A pair of snips has a hand lever that pivots on the back of its fixed blade. This part is that pivot, and the moving blade's tail slides over its rear end. Depths run backwards from the fixed blade's back face.

- Fixed blade: 3.42 mm thick, with a 6.5 mm hole countersunk to 9.3 mm at 90° in front. Nothing may stand above its front face.
- Lever: 3.42 mm thick, 8 mm bore, unground; needs about 0.4 mm of end float.
- Moving blade's tail: flat face 5.06 mm deep, to be supported with at most 0.05 mm of gap.
- Side load from the lever: 1.0 kN.
- Tail's pressure: about 150 N, forwards.
- Greased, never dismantled.
- 40,000 a year.

One turned-looking shape does three jobs, and cold heading makes it without cutting. The steel is low-carbon C10C, left unhardened, because its front end must spread in the countersink without splitting.

The shank is 7.88 mm in the 8 mm bore and 3.82 mm long, which gives the lever 0.4 mm of float whatever force the riveter uses: the shoulder stops against the blade. That shoulder also takes the tail's push.

The flat head is 12 mm across, for a broad ride, and 1.2 mm thick. Its face lies 5.02 mm deep, 0.04 mm short of the tail.

The 6.5 mm tenon sees 1,000 N × 1.9 mm / 27 mm³ = 70 MPa in bending. Peened, it spreads to 8.9 mm and ends 0.2 mm below the blade's face, with a small centre dimple.

CAD program (CadQuery, mm):

```python
"""Lever rivet."""

import cadquery as cq

PLATE = 3.42  # 10 gauge cold-rolled strip
PLAY, LEVER_GAP = 0.12, 0.2  # on the rivets; at each face of the lever, which stays as rolled and hardened
SEAT, SEAT_SINK = 6.5, 9.3  # for the lever rivet's tenon, in the front blade
PEEN_DEEP = 0.2  # peened ends lie under the plates' faces
DIMPLE_D = 2.6
DIMPLE_DEEP = 1.2
RIVET_BORE, RIVET_HEAD_D, RIVET_HEAD = 8, 12, 1.2  # the lever turns on the shank, and the rear blade's tail rides on the head


def turned(*runs):
    """Revolved from runs of (r, z) points."""
    return cq.Workplane("XZ").polyline(sum(runs, [])).close().revolve(360, (0, 0, 0), (0, 1, 0))


def tenon(seat, sink, thick=PLATE):
    """From the shoulder at z = 0 down through a plate, peened into a countersink."""
    return [(seat / 2, 0), (seat / 2, (sink - seat) / 2 - thick), (sink / 2 - PEEN_DEEP, PEEN_DEEP - thick), (0, PEEN_DEEP - thick)]


def flat_head(head_d, head, bore, long):
    """A flat head, and the shank that runs in bore, down to the shoulder."""
    return [(0, long + head), (head_d / 2, long + head), (head_d / 2, long), ((bore - PLAY) / 2, long), ((bore - PLAY) / 2, 0)]


LEVER_RIVET = (flat_head(RIVET_HEAD_D, RIVET_HEAD, RIVET_BORE, PLATE + 2 * LEVER_GAP),
               [*tenon(SEAT, SEAT_SINK)[:-1], (DIMPLE_D / 2, PEEN_DEEP - PLATE), (0, DIMPLE_DEEP - PLATE)])

result = turned(*LEVER_RIVET)
```
